Wire links pull on a servo through this part. Heights are from the top of the servo's case.

- Shaft: 25-tooth spline, 5.9 mm over the teeth, 5.4 mm at the root, from 0.4 to 3.4 mm. It should stay on by itself while the screw is fitted.
- Screw: 2.6 mm thread into the shaft's end; head 1.4 mm high with a 5.6 mm washer. It must not stand out above the part.
- Links: 1.2 mm wire, hooked in 7 to 9 mm from the axis, on any of four sides, with some choice of position along each side. The hooks need room above the case.
- Nothing higher than 9.4 mm.
- Load: 1.2 kg lasting; 0.74 N m for seconds, which is 99 N on a single link.
- Indoors. Make 100,000 a year.

Links on four sides suggest a disc rather than an arm. It is 21 mm across and 2 mm thick, with four straight rows of three 1.3 mm holes. The middle holes lie 7.5 mm from the axis and the outer ones 8.3 mm, with 1.5 mm of material left to the rim.

The worst pull presses on a hole's wall with 99 / (1.2 × 2) = 41 MPa. Nylon takes that for seconds, and it is tough and cheap to mould, so plain PA6 will do.

An 8.6 mm hub lifts the disc's underside 4.3 mm above the case, which leaves room for the hooks. The spline socket is 0.05 mm under size, so the horn presses on and stays.

A 0.9 mm web closes the socket; the screw clamps it on to the shaft's end. The head lies in a recess and ends 1.1 mm below the surrounding ring.

The part in FreeCAD (millimetres):

```python
"""Horn. Its z = 0 is the hub's lower end, 0.4 mm above the top of the servo's case; HORN_Z and HORN_TOP_Z are measured from the servo's base."""

import math
import FreeCAD as App
import Part
from FreeCAD import Vector

BLEND = 0.3
SPLINE_TEETH, SPLINE_D, SPLINE_ROOT, SPLINE_L = 25, 5.9, 5.4, 3  # 25T servo spline
HORN_TIGHT = 0.05  # the horn presses on, and stays without its screw
HORN_Z, HORN_TOP_Z, HORN_D, HORN_T, HORN_HUB_D = 39.6, 45.5, 21, 2, 8.6
HORN_ROW = 7.5
HORN_PITCH = 3.5
HORN_HOLE = 1.3
RING_D, RING_H, RECESS_D, GROOVE_W, GROOVE_DEPTH = 7.7, 0.5, 6.1, 0.6, 0.25
HORN_WEB = 0.9
HORN_SCREW_CLEAR = 2.8


def half_section(*points):
    """A closed outline of (radius, height) points, to be revolved about z; a third number rounds that corner."""
    corners = [Vector(point[0], 0, point[1]) for point in points]
    edges = []
    first = last = corners[0]
    for i, point in enumerate(points):
        corner = corners[i]
        if len(point) == 3:
            radius = point[2]
            back = (corners[i - 1] - corner).normalize()
            ahead = (corners[(i + 1) % len(corners)] - corner).normalize()
            half = back.getAngle(ahead) / 2
            inward = (back + ahead).normalize()
            start = corner + back * (radius / math.tan(half))
            middle = corner + inward * (radius / math.sin(half) - radius)
            end = corner + ahead * (radius / math.tan(half))
            edges.append(Part.LineSegment(last, start).toShape())
            edges.append(Part.Arc(start, middle, end).toShape())
            last = end
        elif i > 0:
            edges.append(Part.LineSegment(last, corner).toShape())
            last = corner
    edges.append(Part.LineSegment(last, first).toShape())
    return Part.Face(Part.Wire(edges))


def polar(radius, degrees):
    return radius * math.cos(math.radians(degrees)), radius * math.sin(math.radians(degrees))


def spline_outline(z, phase, under=0.0):
    """The 25T serration of shaft and horn, so much under size."""
    pitch = 360 / SPLINE_TEETH
    tooth = ((SPLINE_ROOT, -0.4), (SPLINE_D, -0.1), (SPLINE_D, 0.1), (SPLINE_ROOT, 0.4))
    points = [Vector(*polar((d - under) / 2, phase + (k + part) * pitch), z) for k in range(SPLINE_TEETH) for d, part in tooth]
    return Part.Face(Part.makePolygon(points + points[:1]))


top = HORN_TOP_Z - HORN_Z
under, floor = top - HORN_T, SPLINE_L + HORN_WEB
ring, hub, rim = RING_D / 2, HORN_HUB_D / 2, HORN_D / 2

# Hub, disc, and the ring round the screw recess
section = half_section((0, 0), (hub - 0.1, 0), (hub + 0.1, under, 2 * BLEND), (rim, under), (rim - 0.05, top, BLEND), (ring + GROOVE_W, top),
                       (ring + GROOVE_W - 0.15, top - GROOVE_DEPTH), (ring, top - GROOVE_DEPTH), (ring - 0.05, top + RING_H, 0.2),
                       (RECESS_D / 2, top + RING_H, 0.2), (RECESS_D / 2 - 0.1, floor, 0.15), (0, floor))
horn = section.revolve(Vector(0, 0, 0), Vector(0, 0, 1), 360)

# Spline socket with its lead-in, and the screw's hole
horn = horn.cut(spline_outline(0, 0, HORN_TIGHT).extrude(Vector(0, 0, SPLINE_L)))
horn = horn.cut(Part.makeCone(SPLINE_D / 2 + 0.1, SPLINE_ROOT / 2 - 0.05, 0.4))
horn = horn.cut(Part.makeCylinder(HORN_SCREW_CLEAR / 2, floor))

# Four straight rows of three link holes
holes = []
for angle in (0, 90, 180, 270):
    for y in (-HORN_PITCH, 0, HORN_PITCH):
        hole = Part.makeCylinder(HORN_HOLE / 2, HORN_T, Vector(HORN_ROW, y, under))
        holes.append(hole.rotated(Vector(0, 0, 0), Vector(0, 0, 1), angle))
horn = horn.cut(holes)

result = horn
Part.show(result)
```
